This frame is the shank of a powered leg between its two actuators, and houses the electronics. Datum: its centre in x and y, the leg's middle plane in z; x forward, y up, z outward.

Each actuator has a shoulder at y ±55 and a tenon 57.9 mm wide that reaches 14 mm further in. A gap 36 mm wide splits each tenon into a front and a rear prong, and lets leads through. Four M5 threads (y ±48, z 9 and -21) and two 4 mm dowels (z 1) enter each tenon from front and rear. A removable stop adds one M6 at the rear, y 48, z -10. The shoulders are 70 mm long in x and run from z -28 to 16.

Inside, facing outward: two servo drives, 47 x 30 x 20 mm, at y ±19, each on M2.5 screws at 42 x 25 mm; they need cooling. Facing inward: a 52 x 74 mm board on M3 at 44 x 38 mm. Rear: two M12 sockets at y -28, z -20 and 5. Front: two motor plugs, each on one M3, at y 35 and -51, z -6. A cover screws on the inward side, M3 at 64 x 76 mm.

Load: 900 N acting 145 mm ahead. Two a year.

Drives face one way and the board the other, with load-bearing sides front and rear, so an H-section fits. Two rails, 6 mm thick and 44 mm wide, carry the leg; a 4 mm web joins them and takes the drives' heat. It is milled from 7075-T6 plate from both sides.

The load bends the frame with 900 x 0.145 = 130 N m, or 130 / 0.064 = 2.0 kN in each rail. The thinnest place is the rear rail at the two M12 threads, where 20 x 6 mm is left: 2,000 / 120 = 17 MPa, before the weight takes off 4 MPa. Stiffness and thread length set the 6 mm, not stress.

The rails run the full 110 mm from shoulder to shoulder and embrace the tenons, so screws and dowels work across the joint. The web stops at 37 mm from the centre, which leaves windows for the tenons and for leads that cross from board to drives.

CAD program (FreeCAD, mm):

```python
"""Bay frame."""

import FreeCAD as App
import Part
from FreeCAD import Vector

UPPER_SHANK = 210
HOUSING_OUT = 16
HOUSING_IN = -28
TIGHT = 0.02
BAY_HALF = 35
RAIL_T = 6
SHOULDER = 50
TENON_L = 14
BAY_INNER = BAY_HALF - RAIL_T
BAY_END = UPPER_SHANK / 2 - SHOULDER
RAIL_SCREWS_Z, RAIL_DOWEL_Z = (9, -21), 1
WEB, WEB_END, WEB_R = (-8, -12), 37, 3.5
DRIVE_Y = 19
DRIVE_HOLES = (42, 25)
BOARD_HOLES = (44, 38)
BAY_COVER_HOLES = (64, 76)
SOCKETS_Y = (35, -51)
SOCKET_Z = -6
TETHER_Y, TETHER_Z = -28, (-20, 5)  # the power socket and the signal socket
STOP_SCREW_Z = -10
THREADS = {2.5: (0.45, 2.9, 4.5, 2), 3: (0.5, 3.4, 5.5, 2.5), 4: (0.7, 4.5, 7, 3), 5: (0.8, 5.5, 8.5, 4), 6: (1, 6.6, 10, 5), 8: (1.25, 9, 13, 6), 12: (1, 13, 18, 10)}
DOWEL = (4, 10)


def corners(size, z, y=0):
    return [Vector(i * size[0] / 2, y + j * size[1] / 2, z) for i, j in ((1, 1), (-1, 1), (-1, -1), (1, -1))]


def through_holes(at, way, d, depth):
    return [Part.makeCylinder(d / 2, depth, mouth, way) for mouth in at]


def blind_taps(at, way, d, depth):
    """Threaded holes with the deeper core drill and its conical tip."""
    pitch = THREADS[d][0]
    core_d, core_depth = d - pitch, depth + 4 * pitch
    holes = []
    for mouth in at:
        thread = Part.makeCylinder(d / 2, depth, mouth, way)
        core = Part.makeCylinder(core_d / 2, core_depth, mouth, way)
        tip = Part.makeCone(core_d / 2, 0, 0.3 * core_d, mouth + way * core_depth, way)
        holes.append(thread.fuse([core, tip]))
    return holes


OUT = Vector(0, 0, 1)
CLEAR = {d: row[1] for d, row in THREADS.items()}
RAIL_SCREW_Y = SHOULDER + TENON_L / 2
SPLICE_Y = UPPER_SHANK / 2 - RAIL_SCREW_Y
WEB_T = WEB[0] - WEB[1]

holes = []
for i in (1, -1):
    inward = Vector(-i, 0, 0)
    # rail screws
    holes += through_holes([Vector(i * BAY_HALF, j * SPLICE_Y, z) for j in (1, -1) for z in RAIL_SCREWS_Z], inward, CLEAR[5], RAIL_T)
    # splice dowels
    holes += through_holes([Vector(i * BAY_HALF, j * SPLICE_Y, RAIL_DOWEL_Z) for j in (1, -1)], inward, DOWEL[0] - TIGHT, RAIL_T)
# kneeling stop's screw
holes += through_holes([Vector(-BAY_HALF, SPLICE_Y, STOP_SCREW_Z)], Vector(1, 0, 0), CLEAR[6], RAIL_T)
# motor sockets
holes += through_holes([Vector(BAY_HALF, y, SOCKET_Z) for y in SOCKETS_Y], Vector(-1, 0, 0), 3, RAIL_T)
# tether sockets
holes += through_holes([Vector(-BAY_HALF, TETHER_Y, z) for z in TETHER_Z], Vector(1, 0, 0), 12, RAIL_T)
# drive screws
for y in (DRIVE_Y, -DRIVE_Y):
    holes += through_holes(corners(DRIVE_HOLES, WEB[1], y), OUT, 2.5, WEB_T)
# board screws
holes += through_holes(corners(BOARD_HOLES, WEB[1]), OUT, 3, WEB_T)
# cover screws
holes += blind_taps(corners(BAY_COVER_HOLES, HOUSING_IN), OUT, 3, 8)


def bay_window(way):
    y = WEB_END if way > 0 else -WEB_END - BAY_END
    window = Part.makeBox(2 * BAY_INNER, BAY_END, WEB_T, Vector(-BAY_INNER, y, WEB[1]))
    upright = [e for e in window.Edges if e.BoundBox.ZLength > WEB_T / 2]
    return window.makeFillet(WEB_R, upright)


part = Part.makeBox(2 * BAY_HALF, 2 * BAY_END, HOUSING_OUT - HOUSING_IN, Vector(-BAY_HALF, -BAY_END, HOUSING_IN))
for z in (WEB[0], WEB[1] - BAY_HALF):
    part = part.cut(Part.makeBox(2 * BAY_INNER, 2 * BAY_END, BAY_HALF, Vector(-BAY_INNER, -BAY_END, z)))
for way in (1, -1):
    part = part.cut(bay_window(way))
part = part.removeSplitter()

result = part.cut(holes).removeSplitter()
Part.show(result)
```
